The elbow motor of a painting arm sticks out of its housing and needs a removable cover that keeps purge air in and overspray out.

Datum: the housing's end face and the motor's axis.
- The face is a ring from Ø124 to Ø147, with four M5 threads on Ø135 at 10, 100, 190 and 280°. A gasket 1.2 mm thick lies on it.
- Motor, plugs, leads and an air tube keep within Ø110 and reach 43 mm beyond the face.
- The cover may reach 60 mm beyond the face and no wider than the housing.
- Pressure inside is 1 kPa, at most 2 kPa; protection is IP54.
- It is wiped with solvent, and may be knocked by a workpiece.
- 300 a year are needed. A fitter removes it with a straight hex key.

Shape and number suit a sand casting: a plain cup in A356, cast rim up, then faced on the rim, drilled and painted. The 5 mm wall pours reliably and takes a knock. The flank has 1.5° of draft, and the outer edge is rounded to 6 mm so that it wipes clean.

The cup is 147 mm across at the rim, like the housing. It is 49.8 mm high, so with the gasket it ends 51 mm beyond the face. Inside, 46 mm is free for the 43 mm that motor and tube need.

The screws stand close to the wall. A 21 mm boss runs up the inside at each, and a 14 mm seat is sunk into it from the top until 9.8 mm is left under the head. That allows short M5 × 20 screws. The seats break out through the flank as shallow flutes, while the boss, which widens toward the top, keeps at least 3.9 mm of metal on the inner side, so the purged room stays closed.

The model, in build123d:

```python
"""J3 cover, over the elbow motor.

z = 0 is the cover's rim, which lies on the gasket, 1.2 mm beyond the housing's end face; z runs along the motor's axis, away from the housing.
The screws and J3_COVER_AT are in the housing's coordinates, where the motor's axis is y and the end face is at y = 95.
"""

import math
from typing import NamedTuple
from build123d import *

X, Y, Z = Vector(1, 0, 0), Vector(0, 1, 0), Vector(0, 0, 1)
UP = (Align.CENTER, Align.CENTER, Align.MIN)
PITCH = {2: 0.4, 3: 0.5, 4: 0.7, 5: 0.8, 6: 1, 8: 1.25, 10: 1.5, 12: 1.75}  # ISO 261 coarse
CLEARANCE = {2: 2.4, 3: 3.4, 4: 4.5, 5: 5.5, 6: 6.6, 8: 9, 10: 11, 12: 13.5}  # ISO 273 medium
COUNTERBORE = {3: 6, 4: 8, 5: 10, 6: 12, 8: 15, 10: 18, 12: 22}
DRILL_POINT = 140
DRAFT = 1.5
STOCK = 3  # on cast faces that are machined
GASKET = 1.2


def on(point, out, x=None):
    """The place at a point whose z points along out."""
    return Location(Plane(point, x_dir=x or (Y if abs(out.X) > 0.9 else X), z_dir=out))


def bolt_circle(place, d, count, start=0.0):
    return [(place * Rot(0, 0, start + 360 * k / count) * Pos(d / 2, 0)).position for k in range(count)]


class Holes(NamedTuple):
    """Like holes in one face. kind: drill, sink (flat-bottomed), ream or tap; depth is that of the full diameter or thread."""

    name: str
    spots: list
    out: Vector
    d: float
    depth: float
    kind: str = "drill"
    fine: float = 0

    @property
    def pitch(self):
        return self.fine or PITCH[self.d]

    @property
    def pilot(self):
        """Diameter and depth of the hole that is drilled first."""
        if self.kind == "tap":
            return round((self.d - self.pitch) * 10 + 0.01) / 10, self.depth + 2 * self.pitch
        return (self.d - 0.2, self.depth + 1) if self.kind == "ream" else (self.d, self.depth)

    @property
    def flat(self):
        """Seats, and the pilots of large threads, have a flat bottom."""
        return self.kind == "sink" or self.kind == "tap" and self.d > 16

    def within(self, place):
        """The same holes in the coordinates of a piece that stands at place."""
        plane = Plane(place)
        return self._replace(spots=[plane.to_local_coords(Vector(p)) for p in self.spots], out=plane.to_local_coords(plane.origin + self.out))

    def threads(self):
        ends = [[[round(v, 3) for v in p] for p in (Vector(s), Vector(s) - self.out * self.depth)] for s in self.spots]
        return [{"male": False, "d": self.d, "pitch": self.pitch, "from": a, "to": b} for a, b in ends]


class Screws(NamedTuple):
    """Like socket screws. spots lie on the tapped face, out points to the heads, grip is what lies under them."""

    name: str
    spots: list
    out: Vector
    size: int
    grip: float
    length: int

    def seats(self, above=0.0):
        return [Vector(p) + self.out * (self.grip + above) for p in self.spots]

    def tapped(self, depth=None):
        return Holes(self.name, self.spots, self.out, self.size, depth or self.length - self.grip + 1.5 * PITCH[self.size], "tap")

    def clear(self):
        return Holes(self.name, self.seats(), self.out, CLEARANCE[self.size], self.grip + 0.5)

    def clear_from_joint(self):
        return Holes(self.name, self.spots, -self.out, CLEARANCE[self.size], self.grip + 2)

    def sunk(self, depth, d=None):
        return Holes(self.name + " seat", self.seats(depth), self.out, d or COUNTERBORE[self.size], depth, "sink")


COVER_WALL = 5
J3_BARREL_RIGHT = 95
J3_COVER_END = 146
J3_COVER_SCREWS = Screws("J3 cover screw", bolt_circle(on((0, J3_BARREL_RIGHT, 0), Y), 135, 4, 10), Y, 5, 11, 20)


def drill(*groups):
    """Cuts holes into the piece that is being built; threads are plain, at their major diameter."""
    cutters = []
    for holes in groups:
        d, depth = holes.pilot
        point = 0 if holes.flat else d / 2 / math.tan(math.radians(DRILL_POINT / 2))
        step = [(holes.d / 2, -holes.depth), (d / 2, -holes.depth)] if d < holes.d else []
        outline = Wire.make_polygon([(r, 0, z) for r, z in [(0, 0), (holes.d / 2, 0), *step, (d / 2, -depth), (0, -depth - point)]])
        cutter = Solid.revolve(Face(outline), 360, Axis.Z)
        cutters += [cutter.moved(on(spot, holes.out)) for spot in holes.spots]
    add(cutters, mode=Mode.SUBTRACT)


def drum(start, way, d, length, draft=0.0, mode=Mode.ADD):
    """A cylinder from start along way; with draft it narrows as it goes."""
    with Locations(on(start, way)):
        if draft:
            Cone(d / 2, d / 2 - length * math.tan(math.radians(draft)), length, align=UP, mode=mode)
        else:
            Cylinder(d / 2, length, align=UP, mode=mode)


J3_COVER_AT = on((0, J3_BARREL_RIGHT + GASKET, 0), Y)


def cup(outline, height, edge):
    """A drafted solid on an outline, with a rounded top edge; it reaches below z = 0 by the stock."""
    with BuildPart() as body:
        extrude(outline.moved(Pos(0, 0, -STOCK)), height + STOCK, taper=DRAFT)
        fillet(body.faces().sort_by(Axis.Z)[-1].edges(), edge)
    return body.part


def bosses(screws, place, d, height, draft=DRAFT):
    """Leaves metal round a cover's screws in the room that is being built."""
    for spot in screws.tapped().within(place).spots:
        drum((spot.X, spot.Y, -STOCK - 1), Z, d, height + STOCK + 1, -draft, Mode.SUBTRACT)


def cover_holes(screws, place, height, d=None):
    return [screws.sunk(height - screws.grip + GASKET + 1, d).within(place), screws.clear_from_joint().within(place)]


J3_COVER_R, J3_COVER_HEIGHT = 73.5, J3_COVER_END - J3_BARREL_RIGHT - GASKET
J3_COVER_HOLES = cover_holes(J3_COVER_SCREWS, J3_COVER_AT, J3_COVER_HEIGHT, 14)


def j3_cover_casting():
    with BuildPart() as cover:
        add(cup(Face(Wire.make_circle(J3_COVER_R)), J3_COVER_HEIGHT, 6))
        with BuildPart(mode=Mode.SUBTRACT):
            add(cup(Face(Wire.make_circle(J3_COVER_R - COVER_WALL)), J3_COVER_HEIGHT - COVER_WALL, 3))
            bosses(J3_COVER_SCREWS, J3_COVER_AT, 21, J3_COVER_HEIGHT)
    return cover.part


casting = j3_cover_casting()
holes = J3_COVER_HOLES

with BuildPart() as cover:
    add(casting)
    split(bisect_by=Plane.XY)
    drill(*holes)

result = cover.part
```
